Rising water in a filter bowl has to lift a small lever, which then opens the drain. The part that does the lifting rests on a shoulder, the datum, and slides on an upright tube, Ø8.7 at the datum and Ø8.0 at 32.7 mm. The bowl round it is Ø26.5 at the datum and Ø27.2 at 32 mm. The lever's tip waits 32.3 mm up, 10 to 11 mm from the axis, and needs at least 0.07 N. Two Ø1.08 pins cross the tube's head 34.5 mm up, reach 5.6 mm from the axis, and should stop the rise after 4.7 mm. Air pressure reaches 16 bar, and the water carries some oil. 20,000 a year.

Lift comes from volume, so the float fills the room: Ø25.4 at the foot, 32 mm high, about 13.3 cm³. In foam of 0.2 g/cm³ it weighs 2.7 g, and under water it lifts (13.3 − 2.7) × 0.0098 = 0.10 N. The lever needs 0.07 N, so the margin is small.

A hard closed-cell NBR foam withstands oil and is press moulded to shape. A hollow shell would need a tight seam against 16 bar. Whether the foam keeps its volume at that pressure is to be tested.

The sides taper by 0.35 mm and the bore by 0.3 mm, to leave the mould. At least 0.55 mm of play to bowl and tube lets dirt pass. A Ø13 counterbore, 2.75 mm deep, goes over the pins; its floor meets them after 4.7 mm of rise.

The part in CadQuery (millimetres):

```python
"""Float. The lever's pins stop it at the floor of its counterbore."""

import cadquery as cq

PILOT_H = 36
FLOAT_H = 32
FLOAT_RISE = 4.7
CAP_T = 1.5

FLOAT_TOP = CAP_T + FLOAT_H - PILOT_H

floor = FLOAT_H - FLOAT_TOP - FLOAT_RISE - 0.55

result = (
    cq.Workplane("XZ")
    .polyline([(4.9, 0), (12.7, 0), (12.35, FLOAT_H), (6.6, FLOAT_H), (6.5, floor), (4.6, floor)])
    .close()
    .revolve(360, (0, 0, 0), (0, 1, 0))
    .faces("<Z")
    .edges()
    .fillet(1)
    .faces(">Z")
    .edges(cq.selectors.RadiusNthSelector(-1))
    .fillet(1)
)
```
